A folding drone propeller has two blades, each swinging on its own pin.

Heights run from the hub's underside:

- The hub's floor reaches from 0 to 5 mm. Below, it has a slot 19 mm long, 10.2 mm wide and 2 mm deep, centred on the pin.
- The blade's bush, 8.02 mm bore, lies from 6 to 18 mm.
- A top plate lies from 19.8 to 22.8 mm. Hub and plate have 8 mm holes.
- At top speed the blade pulls sideways with 3.3 kN.
- The blade must swing freely: tightening may not pinch it.
- Nothing may stand out below the hub, which sits flat on the motor.
- The pin goes in and out from below, while the hub is off the motor. Its screw is driven and undone from above, with one key.
- It works in spray mist and is washed daily.
- 1,600 a year.

The pull acts between two thin supports, so bending governs. Across the 17.8 mm from hub floor to plate, 3.3 kN spread over the bush gives about 9.7 N m. The shank is 7.95 mm thick and hollowed by an M5 thread, with a section modulus of 42 mm³. That makes about 230 MPa, well within stainless 420 bought quenched and tempered, which also resists the spray.

A 13 mm head, 2 mm thick, sinks fully into the hub's slot. Two flats, 10 mm apart, stop it turning, so the end screw is driven from above with one key.

The shank is 20.8 mm long and ends flush with the top plate. The screw's washer therefore seats on the pin, and tightening does not squeeze the blade.

The pin is turned from bar, the flats are milled, and the surface is passivated.

CAD program (build123d, mm):

```python
"""Blade pin. The flats of its head lie in the hub's keyway, so its screw is driven home from above alone.
Drawn head up, with z = 0 under the head. In the hub it stands the other way up, and z = 0 lies 2 mm over the hub's underside."""

from build123d import *

PITCH = {3: 0.5, 4: 0.7, 5: 0.8, 6: 1}
LEAD_IN = 0.5
PIVOT_D = 8
PIN_HEAD_T = 2
PIN_PLAY = 0.05
LATCH_PIN_D = 6
SLEEVE_PINS = {PIVOT_D: (13, 4, 5), LATCH_PIN_D: (11, 3, 4)}          # head, key socket (this pin has none) and end screw's thread, by the pin's diameter
ROOT_T = 12
BLADE_WASHER = 1
BLADE_PIN_FLATS = 10
BLADE_SPRING = 0.8
HUB_W = 26
HUB_BASE = 5
HUB_PLATE_T = 3
HUB_H = HUB_BASE + ROOT_T + 2 * BLADE_WASHER + BLADE_SPRING


def turned(profile):
    """A solid of revolution about Z from its (radius, z) corners."""
    with BuildPart() as body:
        with BuildSketch(Plane.XZ):
            Polygon(*profile, align=None)
        revolve(axis=Axis.Z)
    return body.part


def tapped(d, depth):
    """A blind thread from z = 0 down, with the tap drill's hole three pitches deeper."""
    core = (d - PITCH[d]) / 2
    floor = -depth - 3 * PITCH[d]
    return turned([(0, 0), (0, floor - 0.6 * core), (core, floor), (core, -depth), (d / 2, -depth), (d / 2, 0)])


def pin_profile(d, length):
    r, head = (d - PIN_PLAY) / 2, SLEEVE_PINS[d][0] / 2
    return [(r - 0.3, -length), (r, 1 - length), (r, 0), (head, 0), (head, PIN_HEAD_T - LEAD_IN), (head - LEAD_IN, PIN_HEAD_T)]


def headed_pin(d, length, thread):
    """A headed pin, tapped at its end."""
    with BuildPart() as pin:
        add(turned([(0, -length), *pin_profile(d, length), (0, PIN_HEAD_T)]))
        with Locations(Pos(0, 0, -length) * Rot(180, 0, 0)):
            add(tapped(SLEEVE_PINS[d][2], thread), mode=Mode.SUBTRACT)
    return pin.part


BLADE_PIN_L = HUB_H + HUB_PLATE_T - PIN_HEAD_T
BLADE_PIN_THREAD = 11

with BuildPart() as pin:
    add(headed_pin(PIVOT_D, BLADE_PIN_L, BLADE_PIN_THREAD))
    Box(HUB_W, BLADE_PIN_FLATS, 2 * BLADE_PIN_L, mode=Mode.INTERSECT)

result = pin.part
```
